A screw-driven clamp stops when its spring pack has given by 0.4 mm, which an optical switch on the moving platen detects. This bracket holds that switch, so its position must not drift by more than a few hundredths. From the clamp's axis and the platen's top, the switch seats on a vertical face at x 8, with M3 screws at y 49, heights 15.5 and 34.5, and nothing behind to hold nuts. The platen has M3 threads at y 49, x −7 and −16, and its edge is at y 66. The bridge overhead comes down to 54 mm above the platen. The switch weighs 4 g, the platen moves at 2.5 mm/s, and we need 200 a year.

The load is next to nothing; stiffness and threads decide. An angle of 3 mm steel gives an M3 thread six turns, so the switch screws straight into the upright without nuts. A 1 N tug on its lead, 25 mm up a 16 × 3 mm upright, bends it by less than 0.001 mm, far below the 0.4 mm that is being measured.

The upright is 41 mm high, which leaves 6.5 mm over the upper thread and 13 mm under the bridge. The foot is 30 mm long and runs away from the switch, with both screws in line, where a key reaches them from above. They have plain 3.4 mm holes: the fine setting belongs to the flag that breaks the beam, not to this part.

It is laser-cut, tapped, bent once, tumbled and zinc-plated.

CAD program (CadQuery, mm):

```python
"""Pack bracket. Its origin is on the platen's top, in the face where the switch seats: x 8, y 49 from the clamp's axis.
PLATEN_Z and the 211 in PACK_BEAM are heights above the bench."""

import cadquery as cq

OPTO_SCREW = (9.5, 9)
PLATEN_Z, PLATEN = 171, (269, 132, 15)
PLATEN_TOP = PLATEN_Z + PLATEN[2]
PACK_BEAM = (40, 211)
PACK_BRACKET, PACK_BRACKET_SCREWS = (16, 30, 41, 3), (15, 24)  # width, foot, height and sheet; its screws, from the switch's seat
CLEAR = {2: 2.4, 3: 3.4, 4: 4.5, 5: 5.5, 6: 6.6}

width, foot, height, sheet = PACK_BRACKET

# The section of the strip, bent to a radius of one thickness.
bracket = (
    cq.Workplane("XZ")
    .moveTo(-foot, 0)
    .lineTo(-2 * sheet, 0)
    .tangentArcPoint((0, 2 * sheet), relative=False)
    .lineTo(0, height)
    .lineTo(-sheet, height)
    .lineTo(-sheet, 2 * sheet)
    .tangentArcPoint((-2 * sheet, sheet), relative=False)
    .lineTo(-foot, sheet)
    .close()
    .extrude(width / 2, both=True)
)
bracket = (
    bracket.copyWorkplane(cq.Workplane("XY", origin=(0, 0, sheet)))
    .pushPoints([(-x, 0) for x in PACK_BRACKET_SCREWS])
    .hole(CLEAR[3], sheet)
)
bracket = (
    bracket.copyWorkplane(cq.Workplane("YZ"))
    .pushPoints([(0, PACK_BEAM[1] - PLATEN_TOP + s * OPTO_SCREW[0]) for s in (-1, 1)])
    .hole(3, sheet)
)

result = bracket
```
